The charging and service sockets on the robot's front need a cover that slides up by hand and falls shut by its own weight.

Heights are from the bottom of its slot, sideways places from the slot's middle.
- **Guides on the front wall:** a slot 48 mm wide and 3 mm deep, open at the top. Lips overlap its front by 3 mm on both sides.
- **Sockets:** their recess is 40 mm wide and runs from 3.5 to 22.5 mm. It must be wholly free when the cover is up.
- **Upper stop:** a washer 1 mm thick lies on the wall, 12 mm to one side, with its lower edge at 92.5 mm.
- **Knob:** 16 mm across, with an M3 thread in its back.

Someone may tug the knob straight outward with 50 N. It gets rain now and then, and fingers daily. Ten a year.

The stop and the recess set the height. The cover has to rise more than 22.5 mm before it meets the washer at 92.5, so I make it 69.5 mm high, which gives 23 mm of travel.

It is a PETG plate, 47.4 mm wide and 2.5 mm thick. That leaves 0.3 mm each side and 0.5 mm in depth, loose enough to drop shut. I print it flat on its back, so the layers lie in the plane of the plate.

The knob's screw comes from behind. Its hole is countersunk, because a standing head would scrape on the wall. It sits 57 mm up, well above the sockets.

A ridge 1.5 mm proud along the top edge gives a fingertip a second hold. It is 41 mm wide, so it passes between the lips. The two lower corners are chamfered by 1 mm, to enter the slot easily.

CAD program (OpenSCAD, mm):

```openscad
/*
Hatch: the cover, lying on its back. y runs up from its lower edge, z out of its front.

hatch_z0, hatch_z1 and knob_z are heights above the ground; the slot's bottom is at hatch_z0.
*/

$fn = 96;

gap = 0.2;
hatch_w = 47.4;
hatch_z0 = 133.5;
hatch_z1 = 203;
hatch_t = 2.5;
guide_lip = 3;
ridge_h = 2.5;  // along the hatch's top edge
ridge_proud = 1.5;
knob_z = 190.5;
knob_hole_d = 3.4;
knob_sink_r = 3.4;
corner = 1;
eps = 0.01;

top = hatch_z1 - hatch_z0;
half = hatch_w / 2 - guide_lip - gap;

module plate() {
    linear_extrude(hatch_t)
        polygon([
            [-hatch_w / 2 + corner, 0],
            [hatch_w / 2 - corner, 0],
            [hatch_w / 2, corner],
            [hatch_w / 2, top],
            [-hatch_w / 2, top],
            [-hatch_w / 2, corner]
        ]);
}

module ridge() {
    rotate([90, 0, 90])
        linear_extrude(2 * half, center = true)
            polygon([
                [top - ridge_h - ridge_proud, hatch_t - eps],
                [top, hatch_t - eps],
                [top, hatch_t + ridge_proud],
                [top - ridge_h, hatch_t + ridge_proud],
                [top - ridge_h - ridge_proud, hatch_t]
            ]);
}

// 90 degree countersink, open at the hatch's back
module knob_hole() {
    translate([0, 0, -eps]) {
        cylinder(h = hatch_t + 2 * eps, d = knob_hole_d);
        cylinder(h = knob_sink_r - knob_hole_d / 2 + eps, r1 = knob_sink_r + eps, r2 = knob_hole_d / 2);
    }
}

difference() {
    union() {
        plate();
        ridge();
    }
    translate([0, knob_z - hatch_z0, 0])
        knob_hole();
}
```
